Design the closed rear half of the tube in which a solenoid's armature slides in oil. Distances run rearward from its joint with a stainless sleeve.

- Sleeve: 15.9 mm outside, 13.2 mm inside, with a locating recess 14.25 mm wide and 1.05 mm deep; the joint must be oil-tight
- Armature: 12.95 mm in diameter, its back reaching 21.5 mm
- Magnetic flux must cross from a surrounding steel wall, between 14.5 and 21.5 mm, to the armature
- The coil and that wall slide over the tube; smallest bore 16 mm
- A 4.95 mm hand-override pin passes out through the end. Its 8 mm head, 1 mm thick, rests inside from 21.5 mm. Its O-ring lies at 29.4 to 31.4 mm and moves 6.5 mm inward
- The pin's return spring, 7.4 mm inside, stands between 25 mm and a clip at 38.4 mm, which must stop after 6.5 mm
- Oil at 150 bar
- 3,000 a year

Flux has to pass through this wall, so the tube is magnetic: mild steel S235, which also welds to the sleeve. It is turned from bar, with the bores and the locating lip concentric.

The outside is 15.9 mm, to let the coil slide off, and the main bore 13 mm. For 2.5 mm behind the joint the bore opens to 13.2 mm, which gives the weld's root room beside the armature. The wall there is 1.35 mm, and 150 bar loads it with 15 × 6.6 / 1.35 = 73 MPa.

A lip 14.2 mm in diameter and 1 mm long centres the sleeve for welding.

The end wall is 2.5 mm thick, far too short for an O-ring that moves 6.5 mm. A 7 mm nose therefore carries the pin's bore on to 31.9 mm, 9.4 mm in all. The nose also guides the return spring, and its end stops the clip. Inside, a 30° lead-in lets the pin's O-ring enter without being cut.

The part in CadQuery (millimetres):

```python
"""Pressure tube. Z runs rearward; the joint with the sleeve lies at Z = TUBE_FROM, not at 0."""

from math import radians, tan
import cadquery as cq

EDGE_BREAK = 0.5
P_STROKE = 3
POLE_FACE = 13
SHIM = (6.5, 3.7, 0.3)
TUBE_D, TUBE_BORE, TUBE_FROM, TUBE_SHOULDER, TUBE_END, NOSE_D = 16, 13, 22, 47, 53.9, 7
WELD_PLAY = 0.2
WELD_RELIEF = 2.5
LEAD_IN = 0.8
REGISTER = (14.2, 1)
SLEEVE_BORE = TUBE_BORE + WELD_PLAY
SLIP = 0.05
ARMATURE_L = 23.7
PUSH_PLAY, SPARE = 0.1, 0.3  # free travel before the armature meets what it pushes; room left behind it when it is pushed back
PULL = P_STROKE + PUSH_PLAY
ARMATURE_AT = POLE_FACE + PULL + SHIM[2]
BUTTON_D = 5
BUTTON_HEAD = (8, 1)
BUTTON_AT = ARMATURE_AT + ARMATURE_L + PULL + SPARE
TUBE_FLOOR = BUTTON_AT + BUTTON_HEAD[1]
TUBE_R = (TUBE_D - 2 * SLIP) / 2

result = (
    cq.Workplane("XZ")
    .polyline([
        (SLEEVE_BORE / 2, TUBE_FROM - REGISTER[1]),
        (REGISTER[0] / 2, TUBE_FROM - REGISTER[1]),
        (REGISTER[0] / 2, TUBE_FROM),
        (TUBE_R, TUBE_FROM),
        (TUBE_R, TUBE_SHOULDER - EDGE_BREAK),
        (TUBE_R - EDGE_BREAK, TUBE_SHOULDER),
        (NOSE_D / 2, TUBE_SHOULDER),
        (NOSE_D / 2, TUBE_END),
        (BUTTON_D / 2, TUBE_END),
        (BUTTON_D / 2, TUBE_FLOOR + LEAD_IN),
        (BUTTON_D / 2 + LEAD_IN * tan(radians(30)), TUBE_FLOOR),
        (TUBE_BORE / 2, TUBE_FLOOR),
        (TUBE_BORE / 2, TUBE_FROM + WELD_RELIEF + LEAD_IN),
        (SLEEVE_BORE / 2, TUBE_FROM + WELD_RELIEF),
    ])
    .close()
    .revolve(360, (0, 0), (0, 1))
)
```
